In a treatment room, a heavy door leaf 1,080 mm wide rises out of a slot in the floor, and feet must be kept away from its front and both sides. Take the leaf's centre line and the guard's mounting face, 5 mm above the floor, as datum. A lifting lug on the leaf reaches 96 mm in front of it; its fixed cylinder, 175 high, reaches 116. The patient table passes over the guard, 322 mm above the mounting face out to 200 mm each side and 347 mm out to 270. Against the middle of the guard's front stands a hood 510 mm wide and 261 high, which needs a full back. Air hoses come through into it 120 mm left of centre and 110 up, in a 50 mm grommet. The guard's lower edge is welded to a steel foot plate, which is screwed to the floor. Shoes and trolleys knock the guard, and it is washed daily. Fifteen a year.

Three sides to close and a hood to back make a plain U of sheet: DC01, 2.28 mm thick, laser-cut flat and bent twice on the brake with an inner radius of 10 mm. Fifteen a year need no tool of their own. Bare DC01 would rust under the daily washing, so the guard is painted black once its foot plate and the hood are both welded on. The two returns, 180 mm deep, let it stand up to knocks without a frame.

It is 1,200 mm wide, which leaves about 58 mm beside the leaf. The front stands 122 mm before the leaf, which clears the cylinder by about 6 mm and the lug by 26.

The sides are 390 mm high, but the table would hit a front of that height. A shallow arc dips to 265 mm in the middle. That is just above the hood's 261, so the hood keeps its full back, and the table still clears the edge by 39 mm at its closest.

A 50 mm hole takes the hoses' grommet. A slot 22 mm high runs round each corner.

The part in CadQuery (millimetres):

```python
"""Door guard."""

import cadquery as cq

GUARD_THICK = 2.28
GUARD_BEND = 10
GUARD_HALF = 600
GUARD_DEPTH = 180
GUARD_HEIGHT = 390
GUARD_DIP = (520, 265)
HOSE_PORT = (50, -120, 110)                 # diameter and place of the air hoses' way
GUARD_SLOT = (45, 60, 225, 22)              # round each corner: along the front, along the side, height, width
SIDES = (1, -1)


def make_door_guard():
    t, bend, (dip_half, dip) = GUARD_THICK, GUARD_BEND, GUARD_DIP
    inside = (
        cq.Workplane("XY", origin=(0, t, 0))
        .box(2 * (GUARD_HALF - t), GUARD_DEPTH - t, GUARD_HEIGHT, centered=(True, False, False))
        .edges("|Z and <Y")
        .fillet(bend)
    )
    guard = (
        cq.Workplane("XY")
        .box(2 * GUARD_HALF, GUARD_DEPTH, GUARD_HEIGHT, centered=(True, False, False))
        .edges("|Z and <Y")
        .fillet(bend + t)
        .cut(inside)
    )
    openings = (
        cq.Workplane("XZ")
        .moveTo(-dip_half, GUARD_HEIGHT)
        .threePointArc((0, dip), (dip_half, GUARD_HEIGHT))
        .close()
        .moveTo(*HOSE_PORT[1:])
        .circle(HOSE_PORT[0] / 2)
        .extrude(-2 * t)
    )
    front, reach, low, width = GUARD_SLOT
    slots = (
        cq.Workplane("XY", origin=(0, 0, low))
        .pushPoints([(s * (GUARD_HALF - front / 2), reach / 2) for s in SIDES])
        .rect(front, reach)
        .extrude(width)
    )
    return guard.cut(openings).cut(slots)


result = make_door_guard()
```
